A vehicle is prepared for thrusters that will be fitted later. Until then each thruster duct stands empty round the end of a fixed spindle, and this part joins the two.

- The spindle is 36 mm in diameter, on the duct's axis.
- The duct is a steel tube with a bore of 184 mm, 115 mm long. The part sits 20 mm inside its inner end.
- Water must pass through as freely as possible.
- Someone may lean on the duct: 500 N anywhere, even at its outer edge.
- Both neighbours are mild steel and can be welded.
- Sea water, painted.
- Four a year.

Three arms are the fewest that hold a ring firmly in every direction, and they leave most of the bore open. Hub and arms are one flat piece, laser cut from 8 mm mild steel, so there is nothing to assemble.

The arms are 20 mm wide and reach a diameter of 183.8 mm, 0.1 mm short of the duct all round. The hub is 64 mm across with a bore of 36.4 mm. Both fits slide together and are then welded.

The worst push is 500 N at the duct's outer edge, 91 mm from the spider. Tilting the duct bends an arm out of its plane with 500 × 91 / (1.5 × 92) × 60 / 213 = 93 MPa. The same push bends it in its plane with up to 56 MPa, if one arm took it alone. Together that is about 150 MPa against a yield of 235.

The model, in FreeCAD:

```python
"""Duct spider."""

import math

import FreeCAD as App
import Part
from FreeCAD import Vector

POD = dict(spindle=36)
DUCT = dict(d=194, wall=5, spider=8)

radius = DUCT["d"] / 2 - DUCT["wall"] - 0.1
half = 20 / 2
x = math.sqrt(radius**2 - half**2)

# One arm, with its tip rounded to the duct
profile = Part.Wire([
    Part.LineSegment(Vector(0, -half, 0), Vector(x, -half, 0)).toShape(),
    Part.Arc(Vector(x, -half, 0), Vector(radius, 0, 0), Vector(x, half, 0)).toShape(),
    Part.LineSegment(Vector(x, half, 0), Vector(0, half, 0)).toShape(),
    Part.LineSegment(Vector(0, half, 0), Vector(0, -half, 0)).toShape(),
])
arm = Part.Face(profile).extrude(Vector(0, 0, DUCT["spider"]))
arms = [arm.rotated(Vector(0, 0, 0), Vector(0, 0, 1), angle) for angle in (0, 120, 240)]

hub = Part.makeCylinder(32, DUCT["spider"])
bore = Part.makeCylinder(POD["spindle"] / 2 + 0.2, DUCT["spider"] + 2, Vector(0, 0, -1))

result = hub.multiFuse(arms).cut(bore).removeSplitter()
Part.show(result)
```
